- Keeps a lock's plug from being drawn out when the key is pulled: 30 N along the axis.
- Datum: the front wall of the cam slot in the lock's body, measured rearward. The plug leaves the slot through a 13 mm bore in this wall.
- Plug: 12.93 mm, with a groove of 12.2 mm floor diameter, from 0.82 mm behind the wall to 0.08 mm inside the bore. A keyway about 2.5 mm wide opens along one side.
- The plug may move forward 0.06 mm before it is held.
- The cam's face is 1.2 mm behind the wall and turns with the plug.
- It must stay inside the body's 17 mm barrel outline.
- Fitted from the side, through the slot, after the plug is in. It turns with the plug and must not rattle.
- Condensation, -40 °C; 20,000 a year.

An open ring can be pushed on from the side, which a closed one can't. I blank it from stainless spring strip, one a stroke, so it stands the damp without plating.

Stock strip of 0.76 mm settles the play: 0.82 - 0.76 = 0.06 mm. It also leaves 0.38 mm to the cam.

The outside is 15 mm, which laps the ring 1 mm onto the wall outside the 13 mm bore and stays well inside the barrel. The inside is 12.12 mm, a little under the groove's floor, so the clip grips and turns with the plug.

The opening is 11.7 mm. Each arm springs out 0.25 mm to pass the 12.2 mm floor, and the ring then holds about 210° of it. The opening goes over the keyway, where there is no groove to hold. The ends are rounded at 0.4 mm.

The model, in CadQuery:

```python
"""Clip."""

import cadquery as cq

CLIP_T = 0.76  # stock strip
GROOVE_D = 12.2
CLIP_D = 15
CLIP_BORE, CLIP_GAP, CLIP_R = GROOVE_D - 0.08, GROOVE_D - 0.5, 0.4  # it grips the groove's floor

# Open toward +X.
gap = cq.Workplane("XY").box(CLIP_D, CLIP_GAP, CLIP_T, centered=(False, True, False))

clip = (
    cq.Workplane("XY")
    .circle(CLIP_D / 2)
    .circle(CLIP_BORE / 2)
    .extrude(CLIP_T)
    .cut(gap)
    .edges("|Z")
    .fillet(CLIP_R)
)

result = clip
```
